This is the weatherproof housing of the zoom camera on a patrol robot's tilting head. From the point where the tilt axis meets the head's middle plane, a 56 mm hub flange bears on it 72 mm to the left, with four M4 screws on a 44 mm circle at 45 degrees and a 20 mm shaft, which brings the lead and ends at 75. The camera, 92 x 44 x 52 mm, has its lens axis 111 mm left and 8 mm down, its front 57 mm forward, and M3 threads underneath at 35 forward and 15 back. A front plate, with its back 69 mm forward, closes the housing on 1.4 mm of foam. A visor is screwed on above with two 3.5 mm tapping screws, at 65 forward and 50 back. Camera and lamp give off 7 W. The head's base swings past at 69.2 mm from the middle. Sixty a year, outdoors.

The heat decides the material. A closed plastic box would keep 7 W in. In aluminium the whole skin, 0.075 m2 with the front plate, sheds it at 7 / (0.075 x 8) = 12 K over the air. Milling such a deep box wastes most of a block, so I have it investment-cast in A356 with 2.5 mm walls, then mill the hub's seat and the mouth.

The box is 86 mm wide and 102 high. Its inner side lies at 72 mm, 2.8 clear of the base. Every rib runs on to the back wall, so the core draws out of the mouth.

Two floor ribs carry the camera in heat paste, and its screws pass between them. Four corner ribs hold the front plate's M3 threads, each with a shallow 5.8 mm socket that centres the plate and takes over its heat. Ribs behind the hub give depth for the M4 threads. An O-ring groove surrounds the 20.3 mm shaft hole. A lug on top and a rib under the top wall take the visor's screws in M3 threads, drilled 2.5 mm and tapped 7.5 deep. The 3.5 mm tapping screws of the brief suit plastic, not a casting: their usual 2.7 mm pilot is barely over their 2.6 mm core, and in 8 mm of aluminium they would seize or shear. So I ask the visor's designer for two M3 x 10 screws with 0.5 mm washers in their place. The visor is 5 mm thick under the front one and 4 under the rear one, so they reach 4.5 and 5.5 mm into the threads, at least 1.5 diameters.

The model, in CadQuery:

```python
"""Left pod, in the robot's own frame: forward is -x, left is -y, and the tilt axis meets the head's middle plane at (175, 0, 927). It is drawn on the right and mirrored at the end."""

from math import radians, sin
import cadquery as cq

CLEAR = {3: 3.4, 4: 4.5, 5: 5.5, 6: 6.6, 8: 9}  # clearance holes, ISO 273
HEAD_GASKET_T = 1.4
CORD_GROOVE = (2.5, 1.5)
POD_RING = 28
PAN_X, TILT_Z = 175, 927
HEAD_BEARING = (20, 23.8, 32, 7)
POD_PCD = 44
POD_X, POD_Y, POD_H, POD_R, POD_FACE_T = (102, 255), (72, 158), 102, 9, 4
POD_MID = sum(POD_Y) / 2
ZOOM_WINDOW = (111, 919, 48)
FACE_SCREW_IN = 6.5
FACE_BOSS = (8.4, 10)
CAMERA = (92, 44, 52)
CAMERA_SCREWS_X = (140, 190)
CAST_WALL, CAST_R, CAMERA_RIBS, HUB_RIB, HUB_PAD, POD_THREAD, FACE_SPIGOT = 2.5, 1.5, (3.5, 14), (11, 8), 4, 7.5, (5.8, 1.5)  # the left pod
VISOR_POST_X = 225
VISOR_SCREW_Z = 986

POD_W = POD_Y[1] - POD_Y[0]
POD_Z = (TILT_Z - POD_H / 2, TILT_Z + POD_H / 2)
POD_SEAM = POD_X[0] + POD_FACE_T
POD_MOUTH = POD_SEAM + HEAD_GASKET_T
VISOR_LUG_X = POD_SEAM + 4
POD_BORE = HEAD_BEARING[0] + 0.3
POD_GROOVE_D = POD_RING + 2 * CORD_GROOVE[0] + 0.4
HUB_SCREW = POD_PCD / 2 * sin(radians(45))  # from the tilt axis, along x and z
PILOT_L = 10  # the room for the tap drill in the visor's rib


def pod_body(less, front):
    return (
        cq.Workplane("YZ", origin=(front, POD_MID, TILT_Z))
        .rect(POD_W - 2 * less, POD_H - 2 * less)
        .extrude(POD_X[1] - less - front)
        .edges("|X")
        .fillet(POD_R - less)
        .faces(">X")
        .edges()
        .fillet(POD_R - 1 - less)
    )


def pod_room(stage, start, end):
    """The hollow: at the mouth (0), from the hub's ribs on (1), and from the visor's rib on (2)."""
    y, z, _ = ZOOM_WINDOW
    length = end - start
    corner = 2 * FACE_SCREW_IN + FACE_BOSS[0]

    def section(y, z):
        return cq.Workplane("YZ", origin=(start, y, z))

    room = section(POD_MID, TILT_Z).rect(POD_W - 2 * CAST_WALL, POD_H - 2 * CAST_WALL).extrude(length)
    bosses = (
        section(POD_MID, TILT_Z)
        .rarray(POD_W, POD_H, 2, 2)
        .rect(corner, corner)
        .extrude(length)
        .edges("|X")
        .fillet(FACE_BOSS[0] / 2)
    )
    camera_ribs = (
        section(y, z - CAMERA[2] / 2 - POD_H / 4)
        .pushPoints([(-CAMERA_RIBS[1] / 2, 0), (CAMERA_RIBS[1] / 2, 0)])
        .rect(CAMERA_RIBS[0], POD_H / 2)
        .extrude(length)
    )
    room = room.cut(bosses).cut(camera_ribs)
    if stage > 0:
        pad = section(POD_Y[0], TILT_Z).rect(2 * HUB_PAD, POD_GROOVE_D).extrude(length)
        hub_ribs = (
            section(POD_Y[0], TILT_Z)
            .pushPoints([(0, -HUB_SCREW), (0, HUB_SCREW)])
            .rect(2 * HUB_RIB[0], HUB_RIB[1])
            .extrude(length)
            .edges("|X")
            .fillet(CAST_R)
        )
        room = room.cut(pad).cut(hub_ribs)
    if stage > 1:
        visor_rib = (
            section(POD_MID, POD_Z[1])
            .rect(7, 2 * (PILOT_L + CAST_WALL))
            .extrude(length)
            .edges("|X")
            .fillet(CAST_R)
        )
        room = room.cut(visor_rib)

    # the corners where ribs and bosses meet the walls or the hub's pad
    walls_y = (POD_Y[0] + CAST_WALL, POD_Y[0] + HUB_PAD, POD_Y[1] - CAST_WALL)
    walls_z = (POD_Z[0] + CAST_WALL, POD_Z[1] - CAST_WALL)

    def at_wall(edge):
        c = edge.Center()
        return any(abs(c.y - w) < 0.01 for w in walls_y) or any(abs(c.z - w) < 0.01 for w in walls_z)

    return room.edges("|X").filter(at_wall).fillet(CAST_R)


def pod_casting(mouth=POD_MOUTH):
    """Every rib runs on to the back wall, so that the core draws out of the mouth."""
    stations = (POD_X[0], PAN_X - POD_PCD / 2, VISOR_POST_X - 4, POD_X[1])
    core = pod_room(0, *stations[0:2]).union(pod_room(1, *stations[1:3])).union(pod_room(2, *stations[2:4]))
    core = core.intersect(pod_body(CAST_WALL, POD_X[0]))
    visor_lug = cq.Workplane("XY", origin=(VISOR_LUG_X, POD_MID, POD_Z[1] - 1)).box(13, 8, 14, centered=(False, True, False))
    return pod_body(0, mouth).cut(core).union(visor_lug)


def pod_side():
    return cq.Workplane("XZ", origin=(PAN_X, POD_Y[0], TILT_Z))


def face_screws():
    return cq.Workplane("YZ", origin=(POD_MOUTH, POD_MID, TILT_Z)).rarray(POD_W - 2 * FACE_SCREW_IN, POD_H - 2 * FACE_SCREW_IN, 2, 2)


def pod_holes(pod):
    """For the shaft and its O-ring, the camera's screws and the visor's."""
    camera_screws = [(x, ZOOM_WINDOW[0]) for x in CAMERA_SCREWS_X]
    return (
        pod.cut(pod_side().circle(POD_BORE / 2).extrude(-9))
        .cut(pod_side().circle(POD_GROOVE_D / 2).circle(POD_RING / 2).extrude(-CORD_GROOVE[1]))
        .cut(cq.Workplane("XY", origin=(0, 0, POD_Z[0])).pushPoints(camera_screws).circle(CLEAR[3] / 2).extrude(30))
        # M3: tapping screws would seize in the casting
        .cut(cq.Workplane("YZ", origin=(VISOR_LUG_X, POD_MID, VISOR_SCREW_Z)).circle(3 / 2).extrude(POD_THREAD))
        .cut(cq.Workplane("XY", origin=(VISOR_POST_X, POD_MID, POD_Z[1])).circle(3 / 2).extrude(-POD_THREAD))
    )


def make_left_pod():
    """Cast in aluminium: the zoom camera stands on two ribs, in heat paste, and the whole skin sheds the 7 W of camera and lamp at 12 K over the air."""
    pod = (
        pod_holes(pod_casting())
        .cut(pod_side().rarray(2 * HUB_SCREW, 2 * HUB_SCREW, 2, 2).circle(4 / 2).extrude(-POD_THREAD))
        .cut(face_screws().circle(3 / 2).extrude(POD_THREAD))
        .cut(face_screws().circle(FACE_SPIGOT[0] / 2).extrude(FACE_SPIGOT[1]))
    )
    return pod.mirror("XZ")


result = make_left_pod()
```
